Two side plates join the quick coupler of our model excavator to its stick. Please design one; both are alike, and we need 200 a year.

Datum: the wrist pin, x to the rear, z up. The wrist pin is 5.95 mm in diameter. A second pin of that size, at (−42, −3), takes the link that curls the bucket. A lock key of 4.95 mm turns in both plates at (−27, −9). Stick and link, both 28 mm wide, move between the plates.

The coupler's steel body also lies between them. It is 28.4 mm wide, and its top is at z −13, from x −54 to −4. Below, in the same plane as the plates, the bucket's lugs reach up to z −16.

The link pushes with up to 880 N and the bucket's torque reaches 36 N m, both shared by two plates. Expect soil and knocks.

All three holes must keep their distances, and the load stays in the plane of the plate. A flat laser-cut plate of 4 mm mild steel does this and welds to the coupler's body.

The lower edge is at z −15.5. It laps the body by 2.5 mm for the weld and still clears the bucket's lugs by 0.5 mm. The seam lies inside, along the body's top, because under the lower edge it would meet the lugs. It runs from x −54 to −9 with 1.4 mm legs, which clear the stick, and is left out from x −31 to −23, where the key passes only 1.5 mm above the body. At 1 mm thick the two runs, 23 and 14 mm long, have 7350 mm⁴ / 23.5 mm = 313 mm³ together, so half the torque, 18 N m, puts 58 MPa into them. Mild steel bears that.

Each plate takes 440 N from the link pin, or 440 / (6 × 4) = 18 MPa in the hole. About 4.5 mm of steel or more stays round the pin holes.

The pin holes are 6 mm and the key's is 5 mm. That leaves 0.05 mm of play, which a laser does not hold in 4 mm plate. So cut all three 0.3 mm small, and ream them to size through both plates in line after welding. The upper corners are well rounded, and the top edge dips between the two pins.

CAD program (CadQuery, mm):

```python
"""Coupler cheek, with its origin on the wrist pin: X is the brief's x, Y is its z, and the thickness runs along Z.

The coordinates below are those of the whole model; the finished cheek is moved to the wrist pin.
"""

import cadquery as cq

WRIST = (-450, 332)
LINK_FOOT = (-492, 329)
TOOL_PINS = [(-456, 308), (-498, 308)]
LINK_PIN = 6

CHEEK_THICK = 4
LOCK_KEY_AT = (-477, 323)
LOCK_KEY = 5

low = TOOL_PINS[0][1] + 8.5
# (x, y, corner radius)
edge = [
    (WRIST[0] + 9, WRIST[1] + 9, 9),
    (-466, 337, 12),
    (-478, 332, 12),
    (LINK_FOOT[0] - 8, LINK_FOOT[1] + 11, 8),
    (-506, low, 0),
    (WRIST[0] - 9, low, 3),
    (WRIST[0] + 9, WRIST[1] - 7, 8),
]

cheek = cq.Workplane("XY").polyline([(x, y) for x, y, r in edge]).close().extrude(CHEEK_THICK)

for x, y, r in edge:
    if r:
        corner = cq.selectors.NearestToPointSelector((x, y, CHEEK_THICK / 2))
        cheek = cheek.edges("|Z").edges(corner).fillet(r)

cheek = (
    cheek.faces(">Z").workplane(origin=(0, 0, 0))
    .pushPoints([WRIST, LINK_FOOT]).hole(LINK_PIN)
    .faces(">Z").workplane(origin=(0, 0, 0))
    .pushPoints([LOCK_KEY_AT]).hole(LOCK_KEY)
)

result = cheek.translate((-WRIST[0], -WRIST[1], 0))
```
